- Centre the ends of the coil spring that presses a robot's drive wheel to the floor. One seat goes under the frame rail, one on top of the swing arm.
- Spring: 36 mm outside, 4 mm wire, closed ends. It must stand 38.5 mm long when the arm is level.
- Faces: rail underside and arm top, 25 and 22 mm wide, are 42.5 mm apart, measured on the spring's axis.
- On that axis the rail has an M5 thread, and the arm, 22 mm deep, a 5.5 mm through hole.
- Motion: the arm tilts 6 degrees each way, which changes the spring's length by about 8 mm.
- Load: 346 N level, about 500 N at full compression.
- Mopping water may reach it. Needed: 80 a year.

The gap is 4 mm longer than the spring, so two equal seats with a 2 mm flange fill it, and one part serves both ends.

The flange is 36 mm across, like the spring, and carries the whole wire. On the ring outside the spigot, 500 N presses with 1.2 MPa; where the flange overhangs the arm it bends with about 20 MPa. Aluminium 6061 is ample for that and needs no coating against mopping water.

A spigot of 27.5 mm enters the coil, whose bore is 28 mm. It stands 5 mm above the flange, more than one wire's thickness, so the end coil can't ride over it as the arm tilts. A 1 mm chamfer leads the spring on. With the arm fully up the two spigots are still about 20 mm apart, which leaves room for both screw heads.

The 5.5 mm bore takes the M5 screw. The seat is drilled, turned and parted off the bar in one set-up.

CAD program (CadQuery, mm):

```python
"""Spring seat. One on the arm and one under the rail centre the wheel's spring."""

import cadquery as cq

SEAT_T = 2
SEAT_H = 7
SEAT_SPIGOT = 27.5
WHEEL_SPRING = dict(outer=36)
CLEAR = {3: 3.4, 4: 4.5, 5: 5.5, 6: 6.6, 8: 9}

SEAT_OUTLINE = [(WHEEL_SPRING["outer"] / 2, 0), (WHEEL_SPRING["outer"] / 2, SEAT_T), (SEAT_SPIGOT / 2, SEAT_T), (SEAT_SPIGOT / 2, SEAT_H - 1), (SEAT_SPIGOT / 2 - 1, SEAT_H)]

seat = (
    cq.Workplane("XZ")
    .polyline([(CLEAR[5] / 2, 0), *SEAT_OUTLINE, (CLEAR[5] / 2, SEAT_H)])
    .close()
    .revolve(360, (0, 0), (0, 1))
)

result = seat
```
